- Holds a wire feeder and a gas valve behind a robot's elbow.
- Datum: x forward from the elbow axis, y across, z up from a milled pad.
- Pad: x −45 to 34, about 70 mm wide, with M6 threads at x −8 and 20, y −22 and 2. Higher metal begins at x 34.
- The feeder stands on an insulating block, x −116 to 28, y ±40, 16 mm thick. The same four screws pass through it.
- The feeder, about 3.5 kg with its block, has its foot at x −114 to −44. It is live, so metal must keep clear of its sides.
- Gas valve, 0.23 kg: two M4 screws at x −170 and −154, z 33, on a face along x at the near side.
- Wire thrust up to 190 N, shared with a stay higher up.
- Moves with the arm; spatter. 300 a year.

Most of the feeder overhangs the pad to the rear, so a flat plate would bend and shake. Folding up both long edges of 3 mm steel makes a channel that is stiff along the overhang. Laser cutting and two bends need no tooling at 300 a year.

The base is 110 × 86 mm, from x −80 to 30, so it stops short of the step on the pad. The folded sides stand 92 mm apart inside, which leaves 6 mm of air on each side of the 80 mm block and keeps the live feeder away from steel.

The far side is a plain lip. The near side runs on to the rear as a tail, with the valve's two holes in it, so the valve needs no bracket of its own.

Corners are rounded and the piece is tumbled, because leads pass close by; then it is powder-coated.

The part in FreeCAD (millimetres):

```python
"""Feeder bracket. It lies on the pad at z = 0, but the heights in BRACKET_TAIL and VALVE_SCREWS are counted from the elbow axis, PAD_Z below the pad."""

import math
import FreeCAD as App
import Part
from FreeCAD import Vector

Z = Vector(0, 0, 1)
SHEET = 3.04
BEND_R = 3
CLEAR = {3: 3.4, 4: 4.5, 5: 5.5, 6: 6.6, 8: 9, 10: 11, 12: 13.5}


def normals(circles):
    """The direction, in radians, in which each straight of the band faces."""
    return [math.atan2(b[1] - a[1], b[0] - a[0]) - math.acos((a[2] - b[2]) / math.dist(a[:2], b[:2])) for a, b in zip(circles, circles[1:] + circles[:1])]


def outline(circles):
    point = lambda c, t: Vector(c[0] + c[2] * math.cos(t), c[1] + c[2] * math.sin(t), 0)
    ways, edges = normals(circles), []
    for k, c in enumerate(circles):
        turn = (ways[k] - ways[k - 1]) % math.tau - math.tau * (c[2] < 0)
        if c[2]:
            edges.append(Part.Arc(*(point(c, ways[k - 1] + f * turn) for f in (0, 0.5, 1))).toShape())
        edges.append(Part.LineSegment(point(c, ways[k]), point(circles[(k + 1) % len(circles)], ways[k])).toShape())
    return Part.Face(Part.Wire(edges))


PAD_Z = 84
BRACKET_X, BRACKET_Y, BRACKET_LIP, BRACKET_TAIL = (-80, 30), (-43, 43), 22, [(-104, 126, -14), (-146, 118, 8), (-170, 118, 8), (-168, 112, 8)]
BRACKET_SCREWS = [(x, y) for x in (-8, 20) for y in (-22, 2)]
VALVE_SCREWS = [(-170, 117), (-154, 117)]


def holes_at(points, d):
    return [Part.makeCylinder(d / 2, SHEET, Vector(u, v, 0)) for u, v in points]


def flange(start, end, circles, cuts=()):
    """Folded up square along the base's edge from start to end. Its outline and cuts are measured along that edge and up from the bend."""
    t, r = SHEET, BEND_R
    start, end = Vector(*start, 0), Vector(*end, 0)
    along = end - start
    out = along.cross(Z).normalize()
    edge = Part.Face(Part.makePolygon([start, end, end + Z * t, start + Z * t, start]))
    bend = edge.revolve(start + Z * (t + r), -along, 90)
    web = outline(circles).extrude(Z * t)
    for hole in cuts:
        web = web.cut(hole)
    web.Placement = App.Placement(start + out * r + Z * (t + r), App.Rotation(along, Z, out, "ZXY"))
    return bend.fuse(web)


def lip(start, end, height, r=5):
    length = math.dist(start, end)
    return flange(start, end, [(0, 0, 0), (length, 0, 0), (length - r, height - r, r), (r, height - r, r)])


BRACKET_BEND = PAD_Z + SHEET + BEND_R
on_web = lambda points: [(x - BRACKET_X[0], z - BRACKET_BEND, *r) for x, z, *r in points]

base = Part.makeBox(BRACKET_X[1] - BRACKET_X[0], BRACKET_Y[1] - BRACKET_Y[0], SHEET, Vector(BRACKET_X[0], BRACKET_Y[0], 0))
for hole in holes_at(BRACKET_SCREWS, CLEAR[6]):
    base = base.cut(hole)

flanges = [
    flange((BRACKET_X[0], BRACKET_Y[0]), (BRACKET_X[1], BRACKET_Y[0]),
           on_web([(BRACKET_X[0], BRACKET_BEND, 0), (BRACKET_X[1], BRACKET_BEND, 0), (BRACKET_X[1] - 8, BRACKET_BEND + BRACKET_LIP - 8, 8), *BRACKET_TAIL]),
           holes_at(on_web(VALVE_SCREWS), CLEAR[4])),
    lip((BRACKET_X[1], BRACKET_Y[1]), (BRACKET_X[0], BRACKET_Y[1]), BRACKET_LIP)]

result = base.multiFuse(flanges).removeSplitter()
Part.show(result)
```
